- Carries every connection of a robot arm at the rear of its base, and closes the base.
- Base: face for a plate of 160 x 128 mm, window 136 x 104 mm, six M5 threads at (±74, ±58) and (0, ±58) from the centre.
- Power socket: body 63.5 mm, flange 69.9 mm square, four M4 on a 55.6 mm square, 44 mm deep behind, there 52.5 mm across.
- Signal socket: body 31.75 mm, flange 36.5 mm square, four M3 on a 29.4 mm square.
- Six brake buttons, a user socket and an air fitting, all M12 with 14 mm nuts; a key switch, M16.
- Circuit board, 132 x 34 mm, on four M3 standoffs 122 x 24 mm apart, 40 mm behind; the buttons' leads go to it.
- One M5 earth stud.
- Plugs are pushed and pulled by hand. 1,000 a year.

Everything must fit one window, so the layout starts with the power socket. It sits low at one side, at (-31, -17), where its flange clears the screw heads at the edge. The signal socket stands beside it at (27, -28), with 4.8 mm between the flanges.

The six buttons form a row along the top at 18 mm pitch, which lets the 14 mm nuts turn. The board hangs behind that row, so its leads are short, and it passes the power socket's rear end by almost 5 mm. User socket and air fitting take the free edge.

The plate is S235, 4 mm thick, laser cut and zinc plated. An M4 thread gets more than five turns in it, so the sockets need no nuts. Bodies have 0.6 mm of play in their holes, the M12 and M16 devices 0.3 mm. The small threads are drilled and tapped in a jig after cutting.

The part in build123d (millimetres):

```python
"""Connector plate."""

import math
from collections import namedtuple
from build123d import *

Thread = namedtuple("Thread", "pitch clear head key")
METRIC = {3: Thread(0.5, 3.4, 5.5, 2.5), 4: Thread(0.7, 4.5, 7, 3), 5: Thread(0.8, 5.5, 8.5, 4), 6: Thread(1, 6.6, 10, 5),
          8: Thread(1.25, 9, 13, 6), 10: Thread(1.5, 11, 16, 8), 12: Thread(1.75, 13.5, 18, 10), 16: Thread(2, 17.5, 24, 14)}
FITTING_D = 12
Bolts = namedtuple("Bolts", "size circle angles")
Holes = namedtuple("Holes", "kind spots d depth fine", defaults=[0])  # kind: through, blind, sunk, notch, reamed, tapped, tapped through; fine: the pitch of a fine thread
WAYS = {"+X": (1, 0, 0), "-X": (-1, 0, 0), "+Y": (0, 1, 0), "-Y": (0, -1, 0), "+Z": (0, 0, 1), "-Z": (0, 0, -1)}
DOWN = (Align.CENTER, Align.CENTER, Align.MAX)
FLIP = Rot(180, 0, 0)


def facing(way, x=0, y=0, z=0):
    """A place whose own z points that way."""
    return Location(Plane((x, y, z), x_dir=(0, 1, 0) if "X" in way else (1, 0, 0), z_dir=WAYS[way]))


def spaced(count, start=0):
    return [start + k * 360 / count for k in range(count)]


def polar(radius, angle):
    return radius * math.cos(math.radians(angle)), radius * math.sin(math.radians(angle))


def ring(face, bolts):
    return [face * Pos(*polar(bolts.circle / 2, a)) for a in bolts.angles]


def grid(face, points):
    return [face * Pos(*point) for point in points]


def corners(x, y):
    return [(x, y), (-x, y), (-x, -y), (x, -y)]


def tapped(face, bolts, depth, kind="tapped"):
    return Holes(kind, ring(face, bolts), bolts.size, depth)


SHAFT_D = 12
Servo = namedtuple("Servo", "side plate length cap cap_length spigot bolts shaft reach key plug")
Key = namedtuple("Key", "width proud length end")  # DIN 6885 A; end: from the end of the shaft
Plug = namedtuple("Plug", "thread pitch grip d length")
WRIST_MOTOR = Servo(60, 7, 96, 44, 24, 50, Bolts(5, 70, spaced(4, 45)), SHAFT_D, 18, Key(4, 1.5, 10, 1), Plug(12, 1, 5, 17, 40))
PANEL_W, PANEL_H, PANEL_T = 160, 128, 4
PANEL_SCREWS = [*corners(74, 58), (0, 58), (0, -58)]
PLATE_T = 5
RISER_T = 6
top = lambda z: facing("+Z", z=z)
RISER_SCREWS = [(4, 249.5), (48.5, 300), (17, 421), (-44.5, 554), (-139, 576.5), (-188.5, 504.5), (-153, 391), (-89, 289)]
RISER_RUN = (-21, 319), (-107, 473)  # the harness's straight run
CLAMP_SCREWS = [(-33, 0), (33, 0)]
RUN_START, RUN_END = [Vector(*point) for point in RISER_RUN]
CLAMPS = [Pos(RUN_START + (RUN_END - RUN_START) * k) * Rot(0, 0, (RUN_END - RUN_START).get_angle(Vector(0, 1))) * FLIP for k in (0.25, 0.8)]
POWER_AT, SIGNAL_AT, USER_AT, AIR_AT, EARTH_AT = (-31, -17), (27, -28), (59, -12), (59, -36), (-50, 24)  # on the connector plate
KEY_AT = (18, 17)
KEY_D = 16
Socket = namedtuple("Socket", "at d side pitch screw")
POWER_SOCKET, SIGNAL_SOCKET = Socket(POWER_AT, 63.5, 69.9, 55.6, 4), Socket(SIGNAL_AT, 31.75, 36.5, 29.4, 3)  # MIL-DTL-5015 shell 40, MIL-DTL-38999 shell 19
BUTTONS = [(x, 38) for x in range(-45, 46, 18)]
BOARD_Y = 31
BOARD_HOLES = corners(61, 12)


def drill(*patterns):
    """Holes into the part in hand. Threads are plain; their core hole goes three pitches deeper."""
    for holes in patterns:
        with Locations(*[spot * Pos(0, 0, 1) for spot in holes.spots]):
            Cylinder(holes.d / 2, holes.depth + 1 + ("through" in holes.kind), align=DOWN, mode=Mode.SUBTRACT)
            if holes.kind == "tapped":
                pitch = holes.fine or METRIC[holes.d].pitch
                Cylinder((holes.d - pitch) / 2, holes.depth + 1 + 3 * pitch, align=DOWN, mode=Mode.SUBTRACT)


def round_holes(points, d):
    """Holes into the sketch in hand."""
    with Locations(*points):
        Circle(d / 2, mode=Mode.SUBTRACT)


def socket_screws(socket):
    return [(socket.at[0] + x, socket.at[1] + y) for x, y in corners(socket.pitch / 2, socket.pitch / 2)]


PLATE_HOLES = dict(  # drilled and tapped after cutting
    connector_plate=[Holes("tapped through", grid(top(PANEL_T), points), d, PANEL_T) for points, d in (
        *[(socket_screws(socket), socket.screw) for socket in (POWER_SOCKET, SIGNAL_SOCKET)], ([(x, BOARD_Y + y) for x, y in BOARD_HOLES], 3), ([EARTH_AT], 5))],
    riser_plate=[Holes("tapped through", grid(top(RISER_T), RISER_SCREWS), 5, RISER_T),
                 Holes("tapped through", [spot for clamp in CLAMPS for spot in grid(clamp, CLAMP_SCREWS)], 4, RISER_T)],
    motor_plate=[tapped(top(PLATE_T), WRIST_MOTOR.bolts, PLATE_T, "tapped through")])


def connector_plate_outline():
    with BuildSketch() as flat:
        RectangleRounded(PANEL_W, PANEL_H, 6)
        round_holes(PANEL_SCREWS, METRIC[5].clear)
        for socket in (POWER_SOCKET, SIGNAL_SOCKET):
            round_holes([socket.at], socket.d + 0.6)
        round_holes([*BUTTONS, USER_AT, AIR_AT], FITTING_D + 0.3)
        round_holes([KEY_AT], KEY_D + 0.3)
    return flat.sketch


with BuildPart() as plate:
    extrude(connector_plate_outline(), amount=PANEL_T)
    drill(*PLATE_HOLES["connector_plate"])

result = plate.part
```
